- One of two equal side plates of a small carriage that rolls along a curved track and holds the front end of a spring.
- Datum: midway between the two roller axles; x points outward from the track's centre, y along the track.
- Roller axles at (0, ±9.08), with 6.04 mm seats that must sit fast. The rollers outside the plate are 13 mm across and must stand proud of it.
- Stop pin at (-18, 0), 4.04 mm seat, fast; up to 205 N on this plate.
- Pivot pin at (-29, -10), 3.97 mm, free to turn; up to 120 N.
- 3.4 mm of width between the 6.4 mm gap for the slide and the track's rails.
- At one end of travel a fixed block's corner comes to (-10.3, -10.4); its top falls away toward -x at 16°.
- 1,600 a year.

The forces are small: 205 N on a 4 mm pin in 3 mm sheet is 17 MPa. The 3 mm thickness comes from the 3.4 mm of room and gives the pressed pins a reasonable length of grip. 5052 sheet, laser-cut, needs no tool. The holes are then drilled and reamed, since a cut edge is no seat for a press fit.

The four holes are 6.0 mm for the axles and 4.0 mm for the two pins. That leaves 0.04 mm of press on the fast ones and 0.03 mm of play on the pivot.

The outline keeps 4.6 mm from the holes' centres, so the thinnest rim, round the pivot's hole, is 2.6 mm. Round the axles it widens to 12 mm discs, which stay 0.5 mm inside the rollers' edge. A straight lower edge would run into the fixed block's corner, so the outline is drawn in to a waist there and clears it by about 0.8 mm.

The model, in CadQuery:

```python
"""Carriage plate."""

import math
import cadquery as cq

ROLLER_BEARING = (5, 13, 4, 7.6)  # 695
GROOVE_R = 137
ROLLER_ANGLE = 3.8
ROLLER_SEAT_D = 6
CARRIAGE_T = 3
CARRIAGE_RIM = 4.6
CARRIAGE_BACK = (-31, 0)
CARRIAGE_WAIST = (-9, -4.5)
GUIDE_X = -18
ROCKER_AT = (-29, -10)
SPRING_PIN_D = 4


def polar(radius, angle, centre=(0, 0)):
    return centre[0] + radius * math.cos(math.radians(angle)), centre[1] + radius * math.sin(math.radians(angle))


CARRIAGE_R = polar(GROOVE_R, ROLLER_ANGLE)[0]
ROLLERS = [polar(GROOVE_R, angle, (-CARRIAGE_R, 0)) for angle in (ROLLER_ANGLE, -ROLLER_ANGLE)]
GUIDE_AT = (GUIDE_X, 0)


def carriage_blank():
    return (
        cq.Workplane("XY")
        .polyline([ROLLERS[0], CARRIAGE_BACK, ROCKER_AT, CARRIAGE_WAIST, ROLLERS[1]])
        .close()
        .offset2D(CARRIAGE_RIM)
        .extrude(CARRIAGE_T)
        .pushPoints(ROLLERS)
        .circle(ROLLER_BEARING[1] / 2 - 0.5)
        .extrude(CARRIAGE_T)
    )


result = (
    carriage_blank()
    .faces(">Z")
    .workplane(origin=(0, 0, 0))
    .pushPoints(ROLLERS)
    .hole(ROLLER_SEAT_D)
    .pushPoints([GUIDE_AT, ROCKER_AT])
    .hole(SPRING_PIN_D)
)
```
